The ball screw of a 2 kN press turns in a pair of angular contact bearings. Their housing hangs on the load cell, which must feel the whole thrust.

Distances run forward from the cell's rim face:
- Cell: 37 mm bore to centre in, free for 3 mm behind the face; six M3 screws on a 43 mm circle, at 30° and every 60°, reach 6 mm forward.
- Bearings: two, 12 x 32 x 10 mm, from 5 to 25 mm. Only the outer rings, 27.6 mm inside, may be touched; a 22 mm lock nut must pass behind them.
- Clamping nut: M36 x 1, threaded from 27 to 33 mm, locked by a radial M4 brass-tipped screw at 29.4 mm.
- A rubber stop 48 mm wide lands on the front at 33 mm.
- The surrounding bore is 50 mm. Any touch falsifies the reading, so keep 0.3 mm clear.

Load: 5,280 N either way. Quantity: 300 a year.

Everything here is round and must run true, so the housing is turned from C45. Outside, bearing seat and thread come from one chucking.

The outside is 49 mm, which leaves 0.5 mm to the bore all round. Inside, the bore steps down from the front: M36 x 1 thread, a 36.4 mm relief, the 32 mm seat 20 mm long, then a 27 mm hole. That hole lets the lock nut through and leaves a shoulder for the outer ring. With the chamfers taken off, some 150 mm² of ring and shoulder meet and carry the thrust: 5,280 / 150 = 35 MPa.

A spigot 2.5 mm long centres the housing in the cell. The six M3 threads are 7 mm deep, with 1.5 mm of steel to the spigot on one side and to the outside on the other. Pulling loads each screw with 5,280 / 6 = 880 N.

CAD program (build123d, mm):

```python
"""Bearing housing. Its spigot centres it in the load cell's cup.

The origin is on the axis in the front face, 33 mm forward of the cell's rim face; y runs rearward.
"""

import functools
import math
from build123d import *

REAR = (0, 1, 0)
UP = (0, 0, 1)
RIGHT = (1, 0, 0)
SLIP = 0.02
RELIEF = 0.4
PITCH = {2.5: 0.45, 3: 0.5, 4: 0.7, 5: 0.8, 6: 1}
SET_SCREW = 4
BORE = 50
JOURNAL_D = 12
HOUSING_L = 33
HOUSING_TAP = 7
HOUSING_D, HOUSING_SPIGOT_L = BORE - 1, 2.5  # it hangs on the load cell, clear of the surrounding bore
HOUSING_NUT_D = 36
HOUSING_NUT_L = 8
HOUSING_THREAD_L = 6
HOUSING_LOCK = 3.6
THRUST_BEARING, THRUST_ABUTMENT = (JOURNAL_D, 32, 10), 27  # 7201
CELL_PCD = 43
CELL_MOUTH = 37


def facing(point, way, x_dir=None):
    """The place at point whose z axis points that way."""
    return Location(Plane(origin=point, z_dir=way, x_dir=x_dir or (REAR if abs(way[0]) == 1 else RIGHT)))


def on_circle(d, angles):
    return [(d / 2 * math.cos(math.radians(a)), d / 2 * math.sin(math.radians(a))) for a in angles]


def on_face(points, y, way, z=0):
    """Places for holes or screws in a face across the axis that looks that way."""
    return [facing((u, y, z + v), way) for u, v in points]


CELL_SCREWS = on_circle(CELL_PCD, range(30, 360, 60))
HOUSING_LOCK_SEAT = facing((0, HOUSING_LOCK, HOUSING_D / 2), UP)


def section(outside, inside=(), start=0, edge=0.4, axis=Axis.Y):
    """Half section of a turned piece. Steps are (diameter, where it ends[, chamfer]); every outer corner is chamfered."""

    def run(steps):
        points, at = [], start
        for d, to, *chamfered in steps:
            points += [(d / 2, along, chamfered[0] if chamfered else edge) for along in (at, to)]
            at = to
        return points

    outline = run(outside) + run(inside or [(0, outside[-1][1])])[::-1]
    points = []
    for k, (r, along, size) in enumerate(outline):
        here = Vector(r, along)
        come, go = here - Vector(outline[k - 1][:2]), Vector(outline[(k + 1) % len(outline)][:2]) - here
        size = min(size, round(0.4 * min(come.length, go.length), 1))
        if r and size and come.cross(go).Z > 0:
            points += [here - come.normalized() * size, here + go.normalized() * size]
        else:
            points.append(here)
    with BuildSketch(Plane.XY if axis == Axis.Y else Plane.XZ) as half:
        Polygon(*[(p.X, p.Y) for p in points], align=None)
    return half.sketch


@functools.cache
def hole(*steps, point=False, mouth=0):
    """What drills take out below z = 0. Steps are (diameter, depth)."""
    outline, top = [(0, 0)], 0
    for d, depth in steps:
        outline += [(d / 2, -top), (d / 2, -depth)]
        top = depth
    if mouth:
        outline[1:2] = [(steps[0][0] / 2 + mouth, 0), (steps[0][0] / 2, -mouth)]
    with BuildPart() as cutter:
        with BuildSketch(Plane.XZ):
            Polygon(*outline, (0, -top - 0.3 * d * point), align=None)
        revolve(axis=Axis.Z)
    return cutter.part


def tapped(d, depth):
    return hole((d, depth), (d - PITCH[d], depth + 3 * PITCH[d]), point=True)


def cross_hole(d, outside, inside):
    """Through one wall, between these two diameters."""
    return hole((d, (outside - inside) / 2 + 1))


d, w = THRUST_BEARING[1:]
end = HOUSING_L + HOUSING_SPIGOT_L
with BuildPart() as housing:
    inside = [(HOUSING_NUT_D, HOUSING_THREAD_L), (HOUSING_NUT_D + RELIEF, HOUSING_NUT_L), (d, HOUSING_NUT_L + 2 * w), (THRUST_ABUTMENT, end)]
    revolve(section([(HOUSING_D, HOUSING_L), (CELL_MOUTH - SLIP, end)], inside), Axis.Y)
    with Locations(*on_face(CELL_SCREWS, HOUSING_L, REAR)):
        add(tapped(3, HOUSING_TAP), mode=Mode.SUBTRACT)
    with Locations(HOUSING_LOCK_SEAT):
        add(cross_hole(SET_SCREW, HOUSING_D, HOUSING_NUT_D), mode=Mode.SUBTRACT)

result = housing.part
```
